Between a hot evaporating cup and the load cell that weighs it, this part passes the weight from three ceramic pillars into the cell, and some 4 W of heat arrives with it. From the cup's axis, the pillars, 10 mm across with M4 threads, stand at a radius of 50.5 mm at 90°, 210° and 330°; the cell takes two M4 screws at radii of 20 and 35 mm at 135°, through an insulating block of 13 × 28 mm, and a clip for the heater leads needs an M4 screw at x −7, y −44. Spills drip from a ring of 118 mm bore above, and the load to design for is 65 N, at which the cell's overload stop touches; 800 parts a year.

All the screws are parallel and the load is light, so a flat disc does the job: 5052 aluminium, 3 mm thick, laser-cut and tumbled. It stays bright, so that it reflects the cup's heat and shades the load cell below.

The diameter is 112 mm. The pillars' outer edges lie at a radius of 55.5 mm, so the disc just supports them fully. It also stays 3 mm inside the ring above, and drips fall past it.

The worst bending is at the inner edge of the insulating block, where the far pillar presses with 22 N at 62 mm: about 1.4 N m. Counted on a strip only 30 mm wide, that is 31 MPa, well below what the alloy bears.

All six holes are 4.5 mm. One size suits every M4 screw and leaves 0.25 mm all round to centre the cup.

CAD program (CadQuery, mm):

```python
"""Carrier. Bright, so that it also shades the load cell"""

import math
import cadquery as cq

CLEAR = {3: 3.4, 4: 4.5, 5: 5.5, 6: 6.6}
CELL_PITCH = 15
CELL_SPAN = 55
CELL_TURN = 225
CARRIER_D, CARRIER_T = 112, 3
STUD_CIRCLE = 50.5
PILLAR_ANGLES = (90, 210, 330)
P_CLIP_AT = (-17, -44)
P_CLIP_REACH = 10


def shifted(centres, spots):
    return [(cx + x, cy + y) for cx, cy in centres for x, y in spots]


def polar(radius, *angles):
    return [(radius * math.cos(math.radians(a)), radius * math.sin(math.radians(a))) for a in angles]


def rotated(spots, angle):
    c, s = math.cos(math.radians(angle)), math.sin(math.radians(angle))
    return [(x * c - y * s, x * s + y * c) for x, y in spots]


CELL_HOLES = [(0, -CELL_PITCH / 2), (0, CELL_PITCH / 2)]
CELL_TIP = (0, -CELL_SPAN / 2)
PILLARS = polar(STUD_CIRCLE, *PILLAR_ANGLES)
P_CLIP_SCREW = shifted([P_CLIP_AT], [(P_CLIP_REACH, 0)])


carrier = (
    cq.Workplane("XY")
    .circle(CARRIER_D / 2)
    .pushPoints(PILLARS + P_CLIP_SCREW + rotated(shifted([CELL_TIP], CELL_HOLES), CELL_TURN))
    .circle(CLEAR[4] / 2)
    .extrude(CARRIER_T)
)

result = carrier
```
